Please design the solid end flange of a bellows coupling for ultra-high vacuum. All depths run from its front face.

- **Mating port:** CF100, ISO 3669. 152 mm outside, 16 M8 bolts on 130.3 mm, recess 120.6 to 120.8 mm. Sealing edge on 115.3 mm, 0.65 mm deep, outer slope falling at 20°.
- **Gasket:** copper, 120.45 x 101.8 x 2 mm, half of it in this flange. Helium must reach its rim from outside once the faces are closed.
- **Bellows:** a straight stainless cuff, 89.3 mm outside and 0.14 mm thick, enters from behind. It needs a permanent, leak-tight joint with no gas pocket open to the vacuum. The first fold starts to curve outward 20.1 mm deep.
- **Load:** 12.5 kN per bolt.
- **Environment:** 1e-10 mbar inside, baked at 250 °C.

We need 300 a year.

The hard part is joining 0.14 mm foil to a thick flange. The cuff slides into an 89.4 mm bore. At the vacuum end, a 2.5 mm wide relief groove leaves a lip 0.4 mm wide and 1 mm high, thin enough to melt together with the foil. Welding there leaves the gap behind the cuff open to the air.

The flange is 304L, whose low carbon suits the weld, and 20 mm thick, so it ends just short of the first fold. It is turned from a ring blank on both sides; holes and grooves are milled. The sealing slope sits in a trench 2.7 mm wide beside the recess wall, which a slim turning tool with a 0.4 mm nose still reaches. Slope and edge are finish turned last, so that tool marks run round the seal and none cross it.

Two leak grooves, midway between holes, are 1.3 mm deep. That passes below the gasket's 1.0 mm half and only grazes the slope; 1.5 mm would cut 0.2 mm into it. A fine groove runs round the rim.

CAD program (CadQuery, mm):

```python
"""Fixed flange."""

from math import radians, tan
import cadquery as cq

FLANGE_D = 152
BOLT_CIRCLE = 130.3
BOLT_HOLE_D = 8.4
BOLTS = 16
FIRST_BOLT = 180 / BOLTS  # each leak groove lies midway between two holes
RECESS_D = 120.7  # middle of the standard's 120.6 +0.2/0
KNIFE_D = 115.3
KNIFE_DEPTH = 0.65
KNIFE_SLOPE = 20  # air side, from the face
KNIFE_FLANK = 30  # vacuum side, from the axis
FLOOR_DEPTH = 1.2
FLOOR_D = KNIFE_D - 2 * (FLOOR_DEPTH - KNIFE_DEPTH) * tan(radians(KNIFE_FLANK))
LEAK_W = 2
RIM_CHAMFER = 0.6
EDGE_BREAK = 0.2
FIXED_T = 20
FIXED_LEAK_DEPTH = 1.3
ROOT_R = 0.5  # between the slope and the recess wall
MARK_W = 1  # groove round the middle of the rim
MARK_DEPTH = 0.5
BORE = 89
STRIP = 0.15  # one ply
CUFF_D = BORE + 2 * STRIP
SOCKET_D = CUFF_D + 0.1  # slip fit
LIP_W, LIP_R = 0.4, 0.2
LIP_D = SOCKET_D + 2 * LIP_W
LIP_DEPTH = 1.5  # the bead stays under the floor
RELIEF_W = 2.5
RELIEF_D = LIP_D + 2 * RELIEF_W
RELIEF_DEPTH = 2.5


def slope_depth(diameter):
    """Depth of the knife edge's slope under the flange face."""
    return KNIFE_DEPTH + (diameter - KNIFE_D) / 2 * tan(radians(KNIFE_SLOPE))


def rims(body, diameter):
    """The round edges of one diameter, from back to front."""
    circles = body.edges("%CIRCLE")
    return circles.filter(lambda edge: abs(2 * edge.radius() - diameter) < 0.01).sort(lambda edge: edge.Center().z)


def leak_grooves():
    """Two opposite slots that lead test gas from the rim to the gasket."""
    return (
        cq.Workplane("XY")
        .polarArray((FLANGE_D + RECESS_D) / 4, 90, 360, 2)
        .slot2D((FLANGE_D - RECESS_D) / 2 + LEAK_W, LEAK_W)
        .extrude(-FIXED_LEAK_DEPTH)
    )


# the face is z = 0: recess, knife edge, relief groove, weld lip and the cuff's socket
flange = (
    cq.Workplane("XZ")
    .polyline([
        (SOCKET_D / 2, -FIXED_T), (FLANGE_D / 2, -FIXED_T), (FLANGE_D / 2, 0),
        (RECESS_D / 2, 0), (RECESS_D / 2, -slope_depth(RECESS_D)),
        (KNIFE_D / 2, -KNIFE_DEPTH), (FLOOR_D / 2, -FLOOR_DEPTH), (RELIEF_D / 2, -FLOOR_DEPTH),
        (RELIEF_D / 2, -RELIEF_DEPTH), (LIP_D / 2, -RELIEF_DEPTH), (LIP_D / 2, -LIP_DEPTH),
        (SOCKET_D / 2, -LIP_DEPTH),
    ])
    .close()
    .revolve(360, (0, 0, 0), (0, 1, 0))
)
flange = rims(flange, SOCKET_D)[0].chamfer(RIM_CHAMFER)
flange = rims(flange, SOCKET_D)[-1].fillet(LIP_R)
flange = rims(flange, FLANGE_D).chamfer(RIM_CHAMFER)
flange = rims(flange, RECESS_D)[0].fillet(ROOT_R)
flange = rims(flange, RECESS_D)[-1].chamfer(EDGE_BREAK)

bolt_holes = (
    cq.Workplane("XY")
    .polarArray(BOLT_CIRCLE / 2, FIRST_BOLT, 360, BOLTS)
    .circle(BOLT_HOLE_D / 2)
    .extrude(-FIXED_T)
)
flange = flange.cut(bolt_holes)
flange = rims(flange, BOLT_HOLE_D).chamfer(EDGE_BREAK)

mark = (
    cq.Workplane("XZ")
    .moveTo(FLANGE_D / 2, -FIXED_T / 2)
    .rect(2 * MARK_DEPTH, MARK_W)
    .revolve(360, (0, 0, 0), (0, 1, 0))
)

result = flange.cut(leak_grooves()).cut(mark)
```
